An airspeed probe sticks out of a drone's flat nose and needs a small mount that holds it parallel to the flight direction.

Take the centre of the camera hood on the nose's outer face as datum. The probe's axis is 9.5 mm to the aircraft's left and 14 mm below it. The probe is a steel tube, 2.5 mm across and 32 mm long, of which 22 mm stand ahead of the face. A hose barb leaves its side about 1 mm behind the nose wall, so the probe goes in from inside the nose, tip first. The nose wall is 4 mm thick and has a 5.2 mm hole on the probe's axis. The hood is 24 mm across and must stay removable.

The probe weighs 1 g; expect light knocks in handling. It works outdoors in dry air. Forty a year.

Direction matters most, so the bore should be long. A spigot 5 mm across fills the hole through the 4 mm wall, and a pad adds 3 mm in front. The spigot ends flush with the wall's inner face, clear of the barb. Less the 0.4 mm chamfer at the front, that guides the tube over 6.6 mm. With a 2.7 mm bore it can lean by at most 0.2 in 6.6, about 1.7°, before the glue sets.

The pad, 11 × 9 mm, spreads a knock over the nose's face. Its upper corner is cut to a 24.8 mm circle, which leaves 0.4 mm round the hood and still about 3 mm of wall beside the bore.

It is a PETG print, laid on its front face so that the bore stands upright and comes out round without support.

CAD program (FreeCAD, mm):

```python
"""Pitot block, in the aircraft's place: x runs to its left, y aft and z up. The hood's centre on the nose's outer face lies at (0, -193, 43)."""

import FreeCAD as App
import Part
from FreeCAD import Vector

POD = [(-193, 24.5, 20.5, 65.5), (-183, 29, 15, 70.5), (-168, 32.3, 10, 73.5), (-146, 34.3, 5.5, 75), (-120, 35.3, 2.5, 76.3), (-92, 36, 0.5, 77.3), (-60, 36.3, 0, 78),
       (-30, 36, 0, 77.8), (0, 35, 1, 76.5), (25, 33, 4, 73.5), (50, 29, 11, 68.5), (70, 24, 20, 65), (90, 17.5, 30, 62.5), (112, 11.5, 39, 61)]  # y, half width, keel, roof
NOSE_Y = POD[0][0]
NOSE_T = 4
LENS_Z = 43
HOOD_D = 24
PITOT_X = 9.5
PITOT_Z = 29
PITOT_D = 2.5
PITOT_SEAT = 5
Y = Vector(0, 1, 0)


def rod(start, way, d, length, end_d=None):
    """A round boss or hole from a point along a direction; with end_d, a cone."""
    if end_d is None:
        return Part.makeCylinder(d / 2, length, start, way)
    return Part.makeCone(d / 2, end_d / 2, length, start, way)


def bore(shape, start, way, d, length, lead=0.4):
    """A hole with a lead-in chamfer at its mouth."""
    shape = shape.cut(rod(start, way, d, length))
    return shape.cut(rod(start - way * 0.2, way, d + 2 * lead + 0.4, lead + 0.4, d - 0.4))


pad = Part.makeBox(11, 3, 9, Vector(PITOT_X - 0.5 - 11 / 2, NOSE_Y - 3, PITOT_Z - 9 / 2))
pad = pad.makeFillet(2.5, [e for e in pad.Edges if e.BoundBox.YLength > 1])
pad = pad.cut(rod(Vector(0, NOSE_Y - 4, LENS_Z), Y, HOOD_D + 0.8, 5))
pad = pad.fuse(rod(Vector(PITOT_X, NOSE_Y, PITOT_Z), Y, PITOT_SEAT, NOSE_T)).removeSplitter()
pad = bore(pad, Vector(PITOT_X, NOSE_Y - 3, PITOT_Z), Y, PITOT_D + 0.2, 10)

result = pad
Part.show(result)
```
